In a palletizing arm's levelling linkage this rod joins a pin on the turntable to a pin on the elbow plate, 600 mm apart, and that distance decides how level the load stays. At each end it runs on two sealed bearings, 20 × 42 × 12 mm, side by side; the lug that holds the pin begins 2 mm from the rod's end face, the two lugs are on opposite sides of the rod, and a screwed cap closes each outer side against dust. Normal work loads it with a few hundred newtons either way, a collision with up to 7 kN along the line of centres. The arm's stylist wants it bowed by 64 mm at the middle, toward the arm's rear: that is upward, seen from the side of the turntable end's cap with that end on the left. Yearly need: 400.

The bow makes this a beam. At 7 kN the middle sees 7,000 × 0.064 = 448 N m besides the thrust. I make it 52 mm high there and 18 mm thick, with both faces sunk 4 mm between rims, which leaves a 10 mm web. Bending and thrust together stay below 100 MPa, which cast A356 bears once it is heat-treated to T6: it then yields at 165 MPa or more, but as cast at about 85. The order to the foundry must name that temper.

A curved, pocketed bar with thick ends suits sand casting at 400 a year. It has draft both ways from its middle plane, and a cross band divides the pockets. Coves lead the bar into its eyes.

Each eye is 62 mm across and 30 mm thick. It is bored for a press fit from its cap's side, 26 mm deep, up to a 4 mm lip that the bearings rest against. That leaves 2 mm for the cap's spigot. Four M3 threads take the cap. The second bore is held to a position of 0.1 mm from the first.

CAD program (CadQuery, mm):

```python
"""Rear rod."""

import math
import cadquery as cq

ARM = 600  # upper arm, forearm and both rods, between centres
DRAFT = 1.5
SLOPE = math.tan(math.radians(DRAFT))
LEAD_IN = 0.5
EDGE_BREAK = 0.4  # on the cut edges that a hand meets
PRESS = 0.02  # interference on a bearing's ring or a pin that is pressed in (N7, m6)
PITCH = {3: 0.5, 4: 0.7, 5: 0.8, 6: 1, 8: 1.25, 10: 1.5, 12: 1.75}


def polar(r, angle, at=(0, 0)):
    return (at[0] + r * math.cos(math.radians(angle)), at[1] + r * math.sin(math.radians(angle)))


def circle_of(pcd, count, start=0, at=(0, 0)):
    return [polar(pcd / 2, start + 360 * k / count, at) for k in range(count)]


def coved(a, radius, b):
    """Two circles (x, y, r) of an outline, with the hollow arc that runs from one into the other."""
    ra, rb, d = a[2] + radius, b[2] + radius, math.dist(a[:2], b[:2])
    way = math.degrees(math.atan2(b[1] - a[1], b[0] - a[0]) - math.acos((ra * ra + d * d - rb * rb) / (2 * ra * d)))
    return [a, (*polar(ra, way, a), -radius), b]


def row_at(rows, x):
    """A beam's edges at x, on curves through its rows that never overshoot them."""
    rates = [[(v - u) / (b[0] - a[0]) for u, v in zip(a, b)] for a, b in zip(rows, rows[1:])]
    slopes = [rates[0], *([2 * p * q / (p + q) if p * q > 0 else 0 for p, q in zip(a, b)] for a, b in zip(rates, rates[1:])), rates[-1]]
    k = min(sum(r[0] <= x for r in rows), len(rows) - 1) - 1
    h = rows[k + 1][0] - rows[k][0]
    t = (x - rows[k][0]) / h
    return [(1 + 2 * t) * (1 - t) ** 2 * a + t * (1 - t) ** 2 * h * p + t * t * (3 - 2 * t) * b + t * t * (t - 1) * h * q for a, b, p, q in zip(rows[k], rows[k + 1], slopes[k], slopes[k + 1])][1:]


EYE_R = 31
EYE_T = 30
EYE_LIP = 4
LIP_D = 36
ROD_BEARING = (20, 42, 12)
ROD_CAP_SCREWS = circle_of(50, 4, 45)
ROD_HALF = 9
BAND_W = 14
REAR_BAND_X = 322
ROD_POCKET = (44, 6, 4, 2)  # both faces are sunk on each side of the band: from each eye's centre, rim, depth, run of the walls
ROD_NECK = (48, 60, 8, 5)  # the blend into each eye: length, cove, half thickness, edge
REAR_ROWS = [(0, -24, 24), (50, 2, 53), (100, 19, 70), (195, 34, 85), (287, 38, 90), (378, 32, 83), (465, 17, 67), (540, -6, 46), (600, -24, 24)]


def turned(*points):
    """A half section (radius, z), revolved."""
    return cq.Workplane("XZ").polyline(points).close().revolve(360, (0, 0, 0), (0, 1, 0))


def tapped_hole(d, depth):
    """A blind tapped hole down from z = 0, to be cut away."""
    r, core = d / 2, round(d - PITCH[d] + 0.01, 1) / 2
    drilled = depth + 3 * PITCH[d]
    point = core / math.tan(math.radians(140) / 2)
    return turned((0, 0.01), (r, 0.01), (r, -depth), (core, -depth), (core, -drilled), (0, -drilled - point))


def belt(circles):
    """The outline that a belt takes, anticlockwise, round touching circles (x, y, r); it lies on the far side of those with a negative r."""
    pairs = list(zip(circles, circles[1:] + circles[:1]))
    ways = [math.degrees(math.atan2(b[1] - a[1], b[0] - a[0]) + math.asin(max(-1, min(1, round((a[2] - b[2]) / math.dist(a[:2], b[:2]), 12))))) for a, b in pairs]
    outline = cq.Workplane("XY").moveTo(*polar(circles[0][2], ways[-1] - 90, circles[0]))
    for k, a in enumerate(circles):
        turn = (ways[k] - ways[k - 1]) % 360 - (360 if a[2] < 0 else 0)
        outline = outline.threePointArc(*(polar(a[2], ways[k - 1] + turn * t - 90, a) for t in (0.5, 1)))
    return outline.close()


def beam_section(x, y0, y1, half, n):
    """A full oval across x, with draft from z = 0."""
    y, wide, edges = (y0 + y1) / 2, (y1 - y0) / 2, []
    lean = 1.5 * SLOPE * half
    turns = [k * math.pi / 400 for k in range(401)]
    rise = [abs(math.sin(t)) ** (2 / n) if 0 < k < 400 else 0 for k, t in enumerate(turns)]
    for high in (half, -half):
        fine = [cq.Vector(x, y + (wide - lean * r) * math.copysign(abs(math.cos(t)) ** (2 / n), math.cos(t)), high * r) for t, r in zip(turns, rise)]
        run = [0]
        for a, b in zip(fine, fine[1:]):
            run.append(run[-1] + (b - a).Length)
        points = [fine[0]]
        for k in range(1, 16):
            s = run[-1] * k / 16
            i = sum(length <= s for length in run) - 1
            points.append(fine[i] + (fine[i + 1] - fine[i]) * ((s - run[i]) / (run[i + 1] - run[i])))
        points.append(fine[-1])
        ways = [cq.Vector(0, -lean, way * high).normalized() * (run[-1] / 16) for way in (1, -1)]
        edges.append(cq.Edge.makeSpline(points, tangents=ways, parameters=list(range(17)), scale=False))
    return cq.Wire.assembleEdges(edges)


def beam(rows, start, end, half, n):
    """A link's flowing body from start to end."""
    count = max(round((end - start) / 40), 1)
    stations = [start + (end - start) * k / count for k in range(count + 1)]
    return cq.Workplane(obj=cq.Solid.makeLoft([beam_section(x, *row_at(rows, x), half, n) for x in stations]))


def rod_pocket(rows, start, end):
    """The sunk field in a rod's face, which follows its edges, to be cut away."""
    _, rim, deep, run = ROD_POCKET
    outlines = []
    for z, inset in ((ROD_HALF - deep, run), (ROD_HALF + 0.5, 0)):
        stations = [start + inset + 4 + (end - start - 2 * inset - 8) * k / 8 for k in range(9)]
        lower = [(x, row_at(rows, x)[0] + rim + inset) for x in stations]
        upper = [(x, row_at(rows, x)[1] - rim - inset) for x in stations]
        outline = (
            cq.Workplane("XY", origin=(0, 0, z))
            .spline(lower)
            .threePointArc((end - inset, (lower[-1][1] + upper[-1][1]) / 2), upper[-1])
            .spline(upper[-2::-1], includeCurrent=True)
            .threePointArc((start + inset, (lower[0][1] + upper[0][1]) / 2), lower[0])
            .close()
        )
        outlines.append(outline.val())
    return cq.Workplane(obj=cq.Solid.makeLoft(outlines, True)).faces("<Z").edges().fillet(2)


def rod_neck(rows, x, way):
    """The coves that blend a rod into its eye at x."""
    long, cove, half, edge = ROD_NECK
    low, high = row_at(rows, x + way * long)
    middle = (x + way * long, (low + high) / 2)
    eye, neck = (x, 0, EYE_R - 0.5), (*middle, (high - low) / 2 * long / math.hypot(long, middle[1]) - 0.5)
    outline = belt([*coved(eye, cove, neck), coved(neck, cove, eye)[1]])
    upper = outline.extrude(half, taper=DRAFT).faces(">Z").edges().fillet(edge)
    return upper.union(upper.mirror("XY"))


# the forged body
rod = beam(REAR_ROWS, 0, ARM, ROD_HALF, n=5)
for x, way in ((0, 1), (ARM, -1)):
    rod = rod.union(rod_neck(REAR_ROWS, x, way))

for start, end in ((ROD_POCKET[0], REAR_BAND_X - BAND_W / 2), (REAR_BAND_X + BAND_W / 2, ARM - ROD_POCKET[0])):
    pocket = rod_pocket(REAR_ROWS, start, end)
    rod = rod.cut(pocket).cut(pocket.mirror("XY"))

# the eyes, with draft to both sides
face_r = EYE_R - EYE_T / 2 * SLOPE
eye = (
    turned((0, -EYE_T / 2), (face_r, -EYE_T / 2), (EYE_R, 0), (face_r, EYE_T / 2), (0, EYE_T / 2))
    .faces("<Z or >Z")
    .edges()
    .chamfer(EDGE_BREAK)
)
for x in (0, ARM):
    rod = rod.union(eye.translate((x, 0, 0)))

# bearing seat with its lead-in and lip, and the taps for the cap's screws
seat_r = (ROD_BEARING[1] - PRESS) / 2
eye_cut = turned(
    (0, EYE_T / 2 + 0.01),
    (seat_r + LEAD_IN + 0.01, EYE_T / 2 + 0.01),
    (seat_r, EYE_T / 2 - LEAD_IN),
    (seat_r, EYE_LIP - EYE_T / 2),
    (LIP_D / 2, EYE_LIP - EYE_T / 2),
    (LIP_D / 2, -EYE_T),
    (0, -EYE_T),
)
tap = tapped_hole(3, 10)
for spot in ROD_CAP_SCREWS:
    eye_cut = eye_cut.union(tap.translate((*spot, EYE_T / 2)))

# the second eye is open to the other side
rod = rod.cut(eye_cut)
rod = rod.cut(eye_cut.rotate((0, 0, 0), (1, 0, 0), 180).translate((ARM, 0, 0)))

result = rod
```
